- Ties the two side beams of a small tracked robot's frame; the front one also carries the mast bracket.
- Datum: the middle of the beam, x along it, z up.
- Side beams: inner faces at x = ±44. At each end two M4 screws come through them at z = ±8 and reach 8 to 9 mm past that face.
- Mast bracket: flat sheet against one broad face, with M4 through-screws at (24, 8), (-24, 8), (-24, -8) and (-8, -8).
- A deck lies flat at z = +12.
- Load: a pupil's 50 N push, 126 mm above the datum, twists the front beam.
- Pupils reuse it in other builds: 4.2 mm holes on an 8 mm grid.
- Dry classrooms, bare hands.
- 4,000 a year.

The beam has to take screws in two directions: through its faces for the bracket, and into its ends for the side beams. A solid section suits that better than a tube, which has no metal at the ends to thread. I extrude 24 x 8 mm in 6063-T6 and saw it to 88 mm.

The 24 mm height brings its top level with the deck's underside and lets the end screws stand 16 mm apart. The push makes 50 x 126 = 6,300 N mm; half goes to each end, so each screw takes about 3,150/16 = 200 N sideways.

The end threads are M4, 10.5 mm deep, with 2 mm of metal either side. Their drillings stop at 13 mm, 4.9 mm short of the nearest cross hole. Eight 4.2 mm holes lie at x = ±8 and ±24, in two rows at z = ±8. A groove 4 mm wide and 2.5 mm deep runs along both broad faces, between the rows and clear of all holes.

CAD program (FreeCAD, mm):

```python
"""Cross beam, drawn lying flat: x runs along it, y is the brief's z (up), and z here runs through its 8 mm thickness."""

import FreeCAD as App
import Part
from FreeCAD import Vector

GRID = 8
KIT_HOLE = 4.2  # clears M4
M4 = 4
THREAD_PITCH = {M4: 0.7}
BEAM_W, BEAM_T, BEAM_R = 24, 8, 0.8
GROOVE_W, GROOVE_DEEP = 4, 2.5  # along both broad faces of a beam
CROSS_L = 88
END_THREAD_L, END_DRILL_L = 10.5, 13


def columns(count, pitch=2 * GRID):
    return [(k - (count - 1) / 2) * pitch for k in range(count)]


def blind_thread(thread_l, drill_l):
    """An M4 hole that enters at the origin and runs to -z."""
    core = (M4 - THREAD_PITCH[M4]) / 2
    hole = Part.makeCylinder(M4 / 2, thread_l, Vector(0, 0, -thread_l))
    drill = Part.makeCylinder(core, drill_l, Vector(0, 0, -drill_l))
    return hole.fuse(drill).removeSplitter()


CROSS_COLUMNS = columns(4)

thread = blind_thread(END_THREAD_L, END_DRILL_L)
beam = Part.makeBox(CROSS_L, BEAM_W, BEAM_T, Vector(-CROSS_L / 2, -BEAM_W / 2, -BEAM_T / 2))
beam = beam.makeFillet(BEAM_R, [e for e in beam.Edges if abs(e.Length - CROSS_L) < 1e-6])

cuts = [
    Part.makeBox(CROSS_L, GROOVE_W, 2 * GROOVE_DEEP, Vector(-CROSS_L / 2, -GROOVE_W / 2, z - GROOVE_DEEP))
    for z in (-BEAM_T / 2, BEAM_T / 2)
]
for y in (-GRID, GRID):
    for x in CROSS_COLUMNS:
        cuts.append(Part.makeCylinder(KIT_HOLE / 2, BEAM_T, Vector(x, y, -BEAM_T / 2)))
    for s in (-1, 1):
        end = App.Placement(Vector(s * CROSS_L / 2, y, 0), App.Rotation(Vector(0, 0, 1), Vector(s, 0, 0)))
        cuts.append(thread.transformed(end.toMatrix()))

result = beam.cut(cuts).removeSplitter()
Part.show(result)
```
